Inside a small robot, a computer and a voltage converter, 0.2 kg together, need a floor above the motor controller. It rests on four M3 pillars at (±58, ±36), measured in mm from the middle of the robot with x to the left and y to the rear; the computer's four posts, with 4.2 mm shanks to press in, go at (±43, 18) and (±43, -40), and the converter's two M3 press nuts, also 4.2 mm, at (8, -64) and (-48, -64), while leads come up through 12 mm grommets at (-60, -20) and (60, -10). Side plates are lowered past it later, with feet reaching in to x ±65 from y 30 rearward; fuse and plugs behind y 45 must stay open from above, the front may reach y -90, and we build 50 robots a year.

Two newtons of electronics ask little strength. What counts is a sheet that holds pressed-in posts and nuts, so I take 2 mm 5052-H32 aluminium, laser-cut flat and deburred.

The plate is 144 mm wide from y -80 to y 8. It then narrows to 128 mm by y 22, which leaves 1 mm on each side as the side plates' feet come down past it. It ends at y 44, so the fuse and plugs behind it can be reached.

The pillar holes are 3.4 mm for M3 screws. The six holes for posts and nuts are 4.2 mm, to suit their shanks, and the two grommet holes 12 mm. A 66 x 50 mm window with R8 corners lies between the computer's posts. Outer corners are rounded by 5 or 6 mm.

The part in CadQuery (millimetres):

```python
"""Shelf. Narrowed at the rear, where the backing plates' feet come down past it."""

import cadquery as cq

SIDES = (1, -1)
M3_CLEAR = 3.4
CLINCH_HOLE = {3: 4.2, 4: 5.4}
SHEET = 2
GROMMET_HOLE = 12
PILLARS = (116, 72)
SHELF_W, SHELF_FRONT, SHELF_REAR, SHELF_WINDOW, SHELF_GROMMETS = 144, -80, 44, (66, 50), ((-60, -20), (60, -10))
COMPUTER_Y = -5
COMPUTER_HOLES = (86, 58)
CONVERTER_AT = (-20, -64)
CONVERTER_HOLES = 56


def grid(across, along, centre=(0, 0)):
    return [(centre[0] + i * across / 2, centre[1] + j * along / 2) for j in SIDES for i in SIDES]


CONVERTER_SCREWS = [(CONVERTER_AT[0] + side * CONVERTER_HOLES / 2, CONVERTER_AT[1]) for side in SIDES]
COMPUTER_SCREWS = grid(*COMPUTER_HOLES, (0, COMPUTER_Y - 6))

half = [(SHELF_W / 2, SHELF_FRONT), (SHELF_W / 2, 8), (PILLARS[0] / 2 + 6, 22), (PILLARS[0] / 2 + 6, SHELF_REAR)]
window = (
    cq.Workplane("XY")
    .center(0, COMPUTER_Y - 6)
    .rect(*SHELF_WINDOW)
    .extrude(SHEET)
    .edges("|Z")
    .fillet(8)
)
shelf = (
    cq.Workplane("XY")
    .polyline(half + [(-x, y) for x, y in reversed(half)])
    .close()
    .extrude(SHEET)
    .edges("|Z and (not >Y)")
    .fillet(6)
    .edges("|Z and >Y")
    .fillet(5)
    .cut(window)
    .faces(">Z")
    .workplane(origin=(0, 0, 0))
    .pushPoints(grid(*PILLARS))
    .hole(M3_CLEAR)
    .faces(">Z")
    .workplane(origin=(0, 0, 0))
    .pushPoints(COMPUTER_SCREWS + CONVERTER_SCREWS)
    .hole(CLINCH_HOLE[3])
    .faces(">Z")
    .workplane(origin=(0, 0, 0))
    .pushPoints(SHELF_GROMMETS)
    .hole(GROMMET_HOLE)
)

result = shelf
```
